One small part has to lock a magnetic switch anywhere along its track, by a single screw reached from above. The switch is 4 mm across, with a rib 2.8 mm wide that rises 2.1 mm above its axis, and has a vertical M2.5 thread whose set screw pushes down on the track and lifts the switch. From the switch's axis, there are ledges beside the track 0.95 mm below and two lips of a guide 3.35 mm above; the room is 5.8 mm wide under the lips and 4.4 mm between them. The switch slides in endwise, the screw is turned with a hexagon key, and 2,000 are needed a year.

The set screw already gives the clamping force, so the part only passes it from the switch's back to the guide's lips. That makes it a saddle, 5.2 mm long, moulded in PA6, which does not scratch the switch.

The tunnel is 4.15 mm wide for the 4 mm switch, and its roof touches the rib at 2.1 mm. Both ends of the roof are chamfered by 0.5 mm so that the switch finds its way in. Shoulders at 3.35 mm meet the lips as the screw tightens. Before that the saddle stands loosely on the ledges with 0.05 mm of height to spare, and slides with the switch.

It is 5.6 mm wide below the lips, and a 4.2 mm rail on top runs between them and keeps it straight. A 2.7 mm hole lets the M2.5 screw and its key through.

The part in CadQuery (millimetres):

```python
"""Gripper switch holder. A saddle over the switch, whose axis is x; it stands on the channel's floor until the switch's screw jacks it up under the guide's lips."""

import cadquery as cq

CHANNEL_FLOOR_Y = 12.9
TRACK_DEEP = 1.2
WINDOW_LIP_Z = 4.3
SWITCH_D = 4
SWITCH_LIFT = 0.15
GRIP_SWITCH_TOP = 2.1
SADDLE_L, SADDLE_W, SADDLE_DOWN, SADDLE_TOP_W, SADDLE_TOP, SADDLE_HOLE, SADDLE_GAP, SADDLE_LEAD = 5.2, 5.6, 0.9, 4.2, 0.9, 2.7, SWITCH_D + 0.15, 0.5


def mirrored(half):
    """A symmetric outline from its half on the +u side."""
    return [*half, *[(-u, v) for u, v in reversed(half)]]


SWITCH_AXIS_Y = CHANNEL_FLOOR_Y - TRACK_DEEP + SWITCH_LIFT + SWITCH_D / 2
SADDLE_SHOULDER = CHANNEL_FLOOR_Y + WINDOW_LIP_Z - SWITCH_AXIS_Y


def saddle_tunnel():
    """The room for the switch under the saddle; its roof is chamfered at both ends."""
    half = SADDLE_L / 2
    side = mirrored([(half, -SADDLE_DOWN), (half, GRIP_SWITCH_TOP + SADDLE_LEAD), (half - SADDLE_LEAD, GRIP_SWITCH_TOP)])
    return cq.Workplane("XZ").polyline(side).close().extrude(SADDLE_GAP / 2, both=True)


section = mirrored([(SADDLE_W / 2, -SADDLE_DOWN), (SADDLE_W / 2 - 0.05, SADDLE_SHOULDER), (SADDLE_TOP_W / 2, SADDLE_SHOULDER), (SADDLE_TOP_W / 2, SADDLE_SHOULDER + SADDLE_TOP)])
saddle = (
    cq.Workplane("YZ")
    .polyline(section)
    .close()
    .extrude(SADDLE_L / 2, both=True)
    .cut(saddle_tunnel())
    .faces(">Z")
    .workplane()
    .hole(SADDLE_HOLE)
)

result = saddle
```
